This is the top cover of a portable machine's steel case, and the whole machine is lifted by it. Datum: middle of the case, heights from its underside.

- The case is 400 long. Its side walls stand at y ±120 and bend inward at height 137.
- At both ends, x ±190 to ±200, the cover rests on a level face at height 198.5 and on faces falling outward at 48°; their planes meet at y ±64.3. Between the ends, only the bent-in tops of the side walls support it, in the same sloping planes.
- M4 threads, square to those faces: x ±195 at y ±43 and at y ±102.7; x ±83 at y ±114.7.
- A carrying handle stands on top, with two M6 screws from below at x -83 and +37, y 0. A steel strip 170 x 30 x 2 lies under it.
- The case holds 220 V mains wiring, so the cover is earthed: a wire's ring terminal goes on an M4 x 10 weld stud on the cover's underside, at x 110, y 0.
- Lifting load 260 N. The case's own bends vary by a few tenths, and its coating adds to that.
- Dry, dusty rooms. 300 a year.

The supports are three flat faces, so one sheet with two long bends covers them. I take 1.5 mm DC01, laser-cut, bent and powder coated. At 300 a year no press tool is needed.

The lift bends the roof across its width. With 260 N spread over the 30 mm strip and a span of 129 mm, the moment is 260 x (129/4 - 30/8) = 7.4 N m. Counting only the strip's 170 mm length, less two 6.6 mm holes, the sheet sees about 126 MPa. DC01 yields at 140 or more, and the strip's own stiffness isn't counted.

Each slope is 87 mm long, so its edge stands about 3 mm outside the side wall and covers the bend. The free corners are rounded to 2 mm.

The twelve holes for M4 are 5.2 mm. That lets each screw sit 0.6 mm off centre, for the bends' errors and the coating. Flanged heads cover the gap.

The earth stud is a bought part and isn't in the model. It is welded on before coating, and its thread and flange are masked, so that the ring terminal meets bare metal.

The model, in build123d:

```python
"""Lid."""

import math
from build123d import *

CASE_L, CASE_W, CASE_H = 400, 240, 200
SHEET = 1.5
BEND_R = 1.5
ROOF_W, SLOPE, EAVE = 130, 48, 87  # flat top; angle and length of each slope
LID_SCREW_X, ROOF_SCREW_Y, SLOPE_SCREW = CASE_L / 2 - 5, 43, 58
LEDGE_SCREW_X, LEDGE_SCREW = 83, 76
LID_HOLE = 5.2
BALANCE_X = -23  # middle of the handle
HANDLE_PITCH = 120
CLEAR = {3: 3.4, 4: 4.5, 5: 5.5, 6: 6.6}  # clearance holes
SIN, COS = math.sin(math.radians(SLOPE)), math.cos(math.radians(SLOPE))


def on_slope(down, depth=0):
    """(y, height) of a point `down` the lid's slope and `depth` under its outer face."""
    return ROOF_W / 2 + down * COS - depth * SIN, CASE_H - down * SIN - depth * COS


def slope_plane(x, down, side, depth=0):
    y, z = on_slope(down, depth)
    return Location(Plane((x, side * y, z), x_dir=(1, 0, 0), z_dir=(0, side * SIN, COS)))


def both_sides(half):
    return [(-y, z) for y, z in reversed(half)] + half


def bent_section(corners, thickness, radius=BEND_R):
    """Section of a folded sheet; the corners run anticlockwise along its outside."""
    outside = [Vector(corner) for corner in corners]
    normals = [(b - a).normalized().rotate(Axis.Z, 90) for a, b in zip(outside, outside[1:])]
    inside = [p + (m + n) * (thickness / (1 + m.dot(n))) for p, m, n in zip(outside, normals[:1] + normals, normals + normals[-1:])]
    with BuildSketch() as section:
        Polygon(*outside, *inside[::-1], align=None)
        for folds, r in ((outside[1:-1], radius + thickness), (inside[1:-1], radius)):
            fillet([section.vertices().sort_by_distance(fold)[0] for fold in folds], r)
    return section.sketch


def row(pitch, count):
    return [(k - (count - 1) / 2) * pitch for k in range(count)]


LID_SCREWS = [Pos(x, y, CASE_H) for x in (-LID_SCREW_X, LID_SCREW_X) for y in (-ROOF_SCREW_Y, ROOF_SCREW_Y)] + [
    slope_plane(end * x, down, side) for x, down in ((LID_SCREW_X, SLOPE_SCREW), (LEDGE_SCREW_X, LEDGE_SCREW)) for end in (-1, 1) for side in (-1, 1)]
HANDLE_BOLTS = [(BALANCE_X + x, 0) for x in row(HANDLE_PITCH, 2)]

with BuildPart() as lid:
    extrude(Plane.YZ * bent_section(both_sides([on_slope(0), on_slope(EAVE)])[::-1], SHEET), CASE_L / 2, both=True)
    fillet(lid.edges().filter_by(lambda e: e.length < 2 * SHEET and abs(e.center().Y) > CASE_W / 2), 2)
    with Locations(*LID_SCREWS):
        Cylinder(LID_HOLE / 2, 4 * SHEET, mode=Mode.SUBTRACT)
    with Locations(*[(x, y, CASE_H) for x, y in HANDLE_BOLTS]):
        Cylinder(CLEAR[6] / 2, 4 * SHEET, mode=Mode.SUBTRACT)

result = lid.part
```
